- The rear axle's body on a 425 g rock crawler: holds worm gearing, shafts, links and shocks. 200 a year.
- Datum: axle centre; x toward the skid, y along the axle, z toward the ground.
- Worm wheel: 11.9 mm across, on two 7 x 2 mm bearings from y = ±2.45, with 8.2 x 0.6 mm flanges on their inner ends. Worm along x at z = -8.8, its tail bearing (6 x 2) from x = -4 to -6. Both go in from the skid's side, under a cover seated at x = 4.7 with four M1.4 screws at (y, z) = (±4.4, 5.8) and (±5.7, -10.2).
- Shafts: 4.4 mm; end bearings 6 x 2, flush at y = ±45.6 under rings with four M1.4 screws at radius 4.35.
- Lower links: balls 5.2 mm wide at (7.8, ±21.7, 1.5). Shocks: M1.4 screws at x = -1.4, z = -7.6, seated at y = ±26.7.
- Upper-link mount: flat at z = -14.2, 14.6 mm wide, M1.4 at (-2, ±5.7).
- Dummy calipers: M1.4 pairs, 5 mm apart at y = ±44.1, on flats 8.4 mm from the axle's line that face away from the skid, tilted 5° toward -z.
- Loads: 4.2 N on one wheel; 19 N worm thrust. Grit.

All the bearings must stay in line, so the housing is one piece of 6061, milled from front and back, turned 5° about y for the caliper flats and their threads, bored from both ends and drilled from the upper-link mount's side for its two screws. Black anodising leaves the bearing seats bare.

The gear room opens toward the skid. The wheel lies in half-round cradles with its bearings already on, and the worm's tail enters a bored seat behind it. The room's floor is stepped to follow the wheel with 0.3 mm of clearance.

Each tube is 8.2 mm outside with a 5.4 mm bore, which gives the shaft 0.5 mm all round. One wheel carrying everything bends it with 4.2 x 45 = 189 N mm, or 4 MPa, so the bore sets the size and not strength. A 2.4 mm rib runs along its back.

The link ears stand 5.24 mm apart. The outer one is drilled clear and the inner one, 2.8 mm thick, is threaded, so the screw clamps the ball between them. Flanges of 11.2 mm at the ends give the ring screws their thread.

The part in CadQuery (millimetres):

```python
"""Rear housing."""

import math
import cadquery as cq

X, Y, Z = cq.Vector(1, 0, 0), cq.Vector(0, 1, 0), cq.Vector(0, 0, 1)
SIDES = (1, -1)
M1_4 = (1.4, 0.3)
CLEAR_D = 1.5  # clearance hole for M1.4
RING_SCREW_L = 2.5
SEAT_LEAD_IN = 0.3
EAR_PLAY = 0.04
BALL_W = 5.2
WORM_Z = -8.8
BEARING_D = 6
BEARING_W = 2
BEARING_SHOULDER_D = 5.4
SPOOL_D = 7
BEARING_SEAT_D = BEARING_D - 0.01
TUBE_SEAT_D = BEARING_D + 0.02
TUBE_SEAT_L = BEARING_W + 0.05
CRADLE_D = SPOOL_D + 0.02
WORM_BEARING_X = 4
SEAT_RELIEF = 0.5
CASE_FACE, CASE_BACK, CASE_TOP, CASE_BOTTOM, CASE_HALF, CASE_CORNER_R, CASE_BLEND_R = 4.7, -7.5, 9, -14.2, 7.3, 1, 0.8
CASE_CROWN, CASE_SHOULDER, CASE_BROW, CASE_CHEEK = 3.7, 4.9, (-1.5, 4), (-4.5, 3.5)
WORM_ROOM_D, WHEEL_ROOM_W, WHEEL_ROOM_R = 8.8, 6.2, 1.6  # the wheel's bearings bear on its room's sides with their flanges
WHEEL_ROOM = [(-2.6, 6.5), (-3.9, 5.9), (-4.9, 5.1), (-6.3, 4.1)]  # floor and walls of each step, 0.3 clear of the teeth
CRADLE_TO = 6.5
CRADLE_END_R = 2
COVER_SCREWS = [(s * y, z) for y, z in ((4.4, 5.8), (5.7, -10.2)) for s in SIDES]
COVER_SEAT = 5.9
MOUNT_SCREW_X = -2
MOUNT_SCREW_Y = 5.7
TUBE_D, COLLAR_D, COLLAR_TO = 8.2, 10.4, 8.6
TRUSS_X, TRUSS_T, TRUSS_FLARE = -5.7, 2.4, (-8, 6.3, 15)
EAR_AT, EAR_R, EAR_INNER_T, EAR_OUTER_T = (7.8, 1.5), 2.2, 2.8, 1.5
EAR_FOOT_R, EAR_ROOT_X, EAR_ROOT_R = 3.7, 1.7, 2.2
REAR_EAR_Y = 21.7
TAB_T = 2.8
REAR_TAB = (-1.4, 26.7, -7.6)
FLANGE_FROM, AXLE_END = 42.6, 45.6
PLATE_T = 3
RING_D = 11.2
RING_T = 0.8
RING_SCREW_R = 4.35
SCALLOP_R, SCALLOP_DEPTH, SCALLOPS = 1.6, 0.4, 8
CALIPER_DIP = 5
CALIPER_LUG = 8.4
CALIPER_LUG_W = 8
CALIPER_SCREW_L, CALIPER_SCREW_PITCH, CALIPER_SCREW_Y, CALIPER_SEAT = 4, 5, 44.1, 9.6  # two screws go in toward the axle's line


def polar(r, angle):
    return r * math.cos(math.radians(angle)), r * math.sin(math.radians(angle))


def both(spots):
    """These points and their mirror images on the other side of the vehicle."""
    return [(x, s * y, z) for x, y, z in spots for s in SIDES]


def side_plane(y):
    """A workplane along the vehicle at y, with x and z as its axes; it faces -y."""
    return cq.Workplane("XZ", origin=(0, y, 0))


def bore(body, spots, way, d, depth):
    for spot in spots:
        body = body.cut(cq.Workplane(cq.Plane(spot, normal=way)).circle(d / 2).extrude(depth))
    return body


def lead_in(body, spots, way, d, size=SEAT_LEAD_IN):
    for spot in spots:
        body = body.cut(cq.Workplane(obj=cq.Solid.makeCone(d / 2 + size, d / 2 - size, 2 * size, cq.Vector(spot), way)))
    return body


def tap_drill(thread):
    return round(thread[0] - thread[1], 2)


def blind_depths(thread, engaged):
    """How deep the thread and its core hole go for a screw that enters this far."""
    return engaged + 1.6 * thread[1], engaged + 3.2 * thread[1]


def tapped(body, spots, way, thread, engaged):
    threaded, drilled = blind_depths(thread, engaged)
    body = bore(body, spots, way, thread[0], threaded)
    return bore(body, spots, way, tap_drill(thread), drilled)


def hull(y, *discs):
    """The outline round two discs, each (x, z, radius), on the side plane at y."""
    (ax, ay, ar), (bx, by, br) = discs
    heading = math.degrees(math.atan2(by - ay, bx - ax))
    spread = math.degrees(math.acos((ar - br) / math.hypot(bx - ax, by - ay)))

    def rim(disc, turn):
        dx, dy = polar(disc[2], heading + turn)
        return disc[0] + dx, disc[1] + dy

    a1, a0, a2 = [rim(discs[0], turn) for turn in (spread, 180, -spread)]
    b1, b0, b2 = [rim(discs[1], turn) for turn in (spread, 0, -spread)]
    return side_plane(y).moveTo(*a1).threePointArc(a0, a2).lineTo(*b2).threePointArc(b0, b1).close()


def mirrored(half):
    return [*half, *[(-a, b) for a, b in reversed(half)]]


CASE_ROOF = [(CASE_HALF, CASE_SHOULDER), (CASE_CROWN, CASE_TOP)]
CASE_OUTLINE = mirrored([(CASE_HALF, CASE_BOTTOM), *CASE_ROOF])
COVER_SCREW_L, MOUNT_SCREW_L, MOUNT_SEAT = 5, 5, 1.5
COVER_ENGAGED, MOUNT_ENGAGED = COVER_SCREW_L - (COVER_SEAT - CASE_FACE), MOUNT_SCREW_L - (PLATE_T - MOUNT_SEAT)
RING_ENGAGED, CALIPER_ENGAGED = RING_SCREW_L - RING_T, CALIPER_SCREW_L - (CALIPER_SEAT - CALIPER_LUG)
RING_SCREWS = [polar(RING_SCREW_R, 45 + 90 * k) for k in range(4)]
MOUNT_SCREWS = both([(MOUNT_SCREW_X, MOUNT_SCREW_Y, CASE_BOTTOM)])
REAR_CALIPER = 180 + CALIPER_DIP


def radial(angle):
    x, z = polar(1, angle)
    return cq.Vector(x, 0, z)


def caliper_screws(angle, reach):
    """Where the lines of a caliper's two screws are this far out."""
    return [radial(angle) * reach + radial(angle + 90) * (k * CALIPER_SCREW_PITCH / 2) + Y * CALIPER_SCREW_Y for k in SIDES]


def caliper_lug(body, angle, start):
    """Adds the lug that carries a caliper, with its two threads."""
    lug = (
        cq.Workplane(cq.Plane((0, AXLE_END, 0), radial(angle), -Y))
        .center(CALIPER_LUG / 2, 0)
        .rect(CALIPER_LUG, CALIPER_LUG_W)
        .extrude(AXLE_END - start)
    )
    return tapped(body.union(lug), caliper_screws(angle, CALIPER_LUG), -radial(angle), M1_4, CALIPER_ENGAGED)


def scalloped(thickness):
    """The flange under the bearing ring, with the ring's outline."""
    return (
        side_plane(AXLE_END)
        .circle(RING_D / 2)
        .extrude(thickness)
        .polarArray(RING_D / 2 + SCALLOP_R - SCALLOP_DEPTH, 180 / SCALLOPS, 360, SCALLOPS)
        .circle(SCALLOP_R)
        .cutBlind(thickness)
    )


def gear_case():
    case = (
        cq.Workplane("YZ", origin=(CASE_BACK, 0, 0))
        .polyline(CASE_OUTLINE)
        .close()
        .extrude(CASE_FACE - CASE_BACK)
        .edges("|X")
        .fillet(CASE_CORNER_R)
    )
    brow = [(CASE_BROW[0], CASE_TOP), (CASE_BACK, CASE_TOP), (CASE_BACK, CASE_BROW[1])]
    case = case.cut(cq.Workplane("XZ").polyline(brow).close().extrude(CASE_HALF, both=True))
    for s in SIDES:
        cheek = [(CASE_CHEEK[0], s * CASE_HALF), (CASE_BACK, s * CASE_HALF), (CASE_BACK, s * CASE_CHEEK[1])]
        case = case.cut(cq.Workplane("XY").polyline(cheek).close().extrude(-CASE_BOTTOM, both=True))
    case = (
        case.faces()
        .filter(lambda face: face.normalAt().x < -0.1 and face.normalAt().z > 0.1)
        .edges()
        .fillet(CASE_BLEND_R)
    )
    case = case.union(cq.Workplane("XZ").circle(COLLAR_D / 2).extrude(COLLAR_TO, both=True))
    return case.cut(
        cq.Workplane("XY", origin=(CASE_FACE, 0, 0)).box(COLLAR_D, 2 * COLLAR_TO, COLLAR_D, centered=(False, True, True))
    )


def ear_holes(ear_y, tab):
    """The link screw's clearance hole and thread and the shock screw's thread: start on the +y side, and depth."""
    outer = ear_y + BALL_W / 2 + EAR_OUTER_T
    return ((EAR_AT[0], outer, EAR_AT[1]), EAR_OUTER_T), ((EAR_AT[0], ear_y - BALL_W / 2, EAR_AT[1]), EAR_INNER_T), (tab, TAB_T)


def axle_tube(end, ear_y, tab):
    """The tube on the +y side with its two link ears and its shock tab."""
    tube = side_plane(end).circle(TUBE_D / 2).extrude(end - CASE_HALF)
    inner, outer = ear_y - BALL_W / 2 - EAR_INNER_T, ear_y + BALL_W / 2 + EAR_OUTER_T
    ears = hull(outer + EAR_ROOT_R, (0, 0, EAR_FOOT_R), (*EAR_AT, EAR_R)).extrude(outer - inner + 2 * EAR_ROOT_R)
    for y, width in ((inner - BALL_W, BALL_W), (ear_y - BALL_W / 2, BALL_W + EAR_PLAY), (outer, BALL_W)):
        ears = ears.cut(
            cq.Workplane("XY")
            .box(2 * TUBE_D, width, 2 * TUBE_D, centered=(False, False, True))
            .edges("|Z")
            .fillet(EAR_ROOT_R)
            .translate((EAR_ROOT_X, y, 0))
        )
    tube = tube.union(ears)
    tube = tube.union(hull(tab[1], (0, 0, EAR_FOOT_R), (tab[0], tab[2], EAR_R)).extrude(TAB_T))
    for (start, depth), d in zip(ear_holes(ear_y, tab), (CLEAR_D, M1_4[0], M1_4[0])):
        tube = bore(tube, [start], -Y, d, depth)
    return tube


def cradles():
    """The half-round trough in which the wheel's bearings lie; it is open toward the cover."""
    trough = cq.Workplane("YZ").rect(2 * CRADLE_TO, CRADLE_D).extrude(CASE_FACE).edges("|X").fillet(CRADLE_END_R)
    bed = (
        cq.Workplane("XY")
        .moveTo(0, -CRADLE_TO)
        .lineTo(CRADLE_D / 2 - CRADLE_END_R, -CRADLE_TO)
        .tangentArcPoint((CRADLE_END_R, CRADLE_END_R))
        .lineTo(CRADLE_D / 2, CRADLE_TO - CRADLE_END_R)
        .tangentArcPoint((-CRADLE_END_R, CRADLE_END_R))
        .lineTo(0, CRADLE_TO)
        .close()
        .revolve(360, (0, 0, 0), (0, 1, 0))
    )
    return trough.union(bed)


def housing(left, mouth, mouth_d):
    """The gear case between this tube and its mirror image, with the room and the seats for the gears."""
    axle = gear_case().union(left).union(left.mirror("XZ"))
    for floor, wall in WHEEL_ROOM:
        axle = axle.cut(
            cq.Workplane("YZ", origin=(floor, 0, 0))
            .rect(WHEEL_ROOM_W, 2 * wall)
            .extrude(CASE_FACE - floor)
            .edges("|X")
            .fillet(WHEEL_ROOM_R)
        )
    axle = axle.cut(cradles())
    worm = [(CASE_FACE, 0, WORM_Z)]
    axle = bore(axle, worm, -X, WORM_ROOM_D, CASE_FACE + WORM_BEARING_X)
    axle = bore(axle, worm, -X, BEARING_SEAT_D, CASE_FACE + WORM_BEARING_X + BEARING_W)
    axle = bore(axle, worm, -X, BEARING_SHOULDER_D, CASE_FACE + WORM_BEARING_X + BEARING_W + SEAT_RELIEF)
    axle = lead_in(axle, [(-WORM_BEARING_X, 0, WORM_Z)], -X, BEARING_SEAT_D)
    for s in SIDES:
        axle = bore(axle, [(0, 0, 0)], Y * s, BEARING_SHOULDER_D, AXLE_END)
        axle = bore(axle, [(0, s * mouth, 0)], Y * -s, mouth_d, TUBE_SEAT_L)
        axle = lead_in(axle, [(0, s * mouth, 0)], Y * -s, mouth_d)
    axle = tapped(axle, [(CASE_FACE, y, z) for y, z in COVER_SCREWS], -X, M1_4, COVER_ENGAGED)
    return tapped(axle, MOUNT_SCREWS, Z, M1_4, MOUNT_ENGAGED)


flare_x, flare_from, flare_to = TRUSS_FLARE
truss = [(0, 0), (flare_x, 0), (flare_x, flare_from), (TRUSS_X, flare_to), (TRUSS_X, FLANGE_FROM), (0, FLANGE_FROM)]
left = axle_tube(FLANGE_FROM, REAR_EAR_Y, REAR_TAB)
left = left.union(cq.Workplane("XY").polyline(truss).close().extrude(TRUSS_T / 2, both=True))
left = left.union(scalloped(AXLE_END - FLANGE_FROM))
left = caliper_lug(left, REAR_CALIPER, FLANGE_FROM)
left = tapped(left, [(x, AXLE_END, z) for x, z in RING_SCREWS], -Y, M1_4, RING_ENGAGED)

result = housing(left, AXLE_END, TUBE_SEAT_D)
```
